A petrol engine drives a drone's rear propeller. It needs a carrier between its crankcase and four rubber mounts, and the throttle servo rides on that carrier too. Seen from behind, x right and y up from the crankshaft, in mm:
- Rubber mounts ahead of it: M6 at ±62, ±44.
- Engine behind it, on Ø12 spacers: M5 at ±35, ±35.
- Servo: output axis at −72, −68, facing aft. Its body, 35.5 × 15, runs from 8 left of the axis to the right and passes through. Its ears lie on the rear face, with M2.5 screws at −83.5 and −41.
- Engine and propeller: 2.7 kg, centred 90 behind; 11 g in landing.
- Crankshaft torque: 4.5 N·m, pulsing.
- Oil, petrol, heat.
- 60 a year.

A flat plate joins the two bolt patterns. In a hard landing, 290 N at 90 mm is 26 N·m, or about 150 N at each mount. Over the 28 mm between a mount and the nearest engine screw, that bends a 30 mm strip of 4 mm plate to roughly 53 MPa, which leaves 6061-T6 a wide margin against the engine's pulses.

The same 4 mm gives the servo's M2.5 screws nearly nine threads, so they need no nuts on the side facing the firewall. The plate is cut by laser, and those two holes are tapped in a drill jig. Black anodising guards it against oil and weather.

The lower edge comes down to −84 only on the left, round the servo's window. Elsewhere it ends at −54. A 52 by 60 window in the middle, inside the engine's screws, takes out metal that carries little.

The part in CadQuery (millimetres):

```python
"""Engine plate."""

import cadquery as cq

CLEAR = {2.5: 2.9, 3: 3.4, 4: 4.5, 5: 5.5, 6: 6.6}  # ISO 273 clearance holes
SERVO_L = 35.5
SERVO_W = 15
SERVO_AXIS = 8
SERVO_PITCH = 42.5
MOUNT_AT = [(x, z) for x in (-62, 62) for z in (-44, 44)]
ENGINE_PLATE_T = 4
ENGINE_BOLTS = 70
ENGINE_PLATE = [(78, 54, 14), (-78, 54, 14), (-94, -84, 10), (-30, -84, 10), (-22, -54, 8), (78, -54, 14)]
THROTTLE_DROP = 68
THROTTLE_LINK = 72


def plate(corners, thickness):
    """A flat piece from corners (x, y, radius), with its middle plane at z = 0."""
    flat = cq.Workplane("XY").polyline([(x, y) for x, y, _ in corners]).close().extrude(thickness / 2, both=True)
    for x, y, radius in corners:
        flat = flat.edges(cq.selectors.NearestToPointSelector((x, y, 0))).fillet(radius)
    return flat


SERVO_MIDDLE = SERVO_L / 2 - SERVO_AXIS
SERVO_HOLES = [(SERVO_MIDDLE + k * SERVO_PITCH / 2, 0) for k in (-1, 1)]

window = cq.Workplane("XY").rect(52, 60).extrude(ENGINE_PLATE_T, both=True).edges("|Z").fillet(14)

result = (
    plate(ENGINE_PLATE, ENGINE_PLATE_T)
    .cut(window)
    # The window and the two M2.5 holes that take a servo, round its axis.
    .pushPoints([(SERVO_MIDDLE - THROTTLE_LINK, -THROTTLE_DROP)])
    .rect(SERVO_L + 0.4, SERVO_W + 0.4)
    .cutThruAll()
    .pushPoints([(x - THROTTLE_LINK, y - THROTTLE_DROP) for x, y in SERVO_HOLES])
    .circle(2.5 / 2)
    .cutThruAll()
    .rarray(ENGINE_BOLTS, ENGINE_BOLTS, 2, 2)
    .circle(CLEAR[5] / 2)
    .cutThruAll()
    .pushPoints(MOUNT_AT)
    .circle(CLEAR[6] / 2)
    .cutThruAll()
)
```
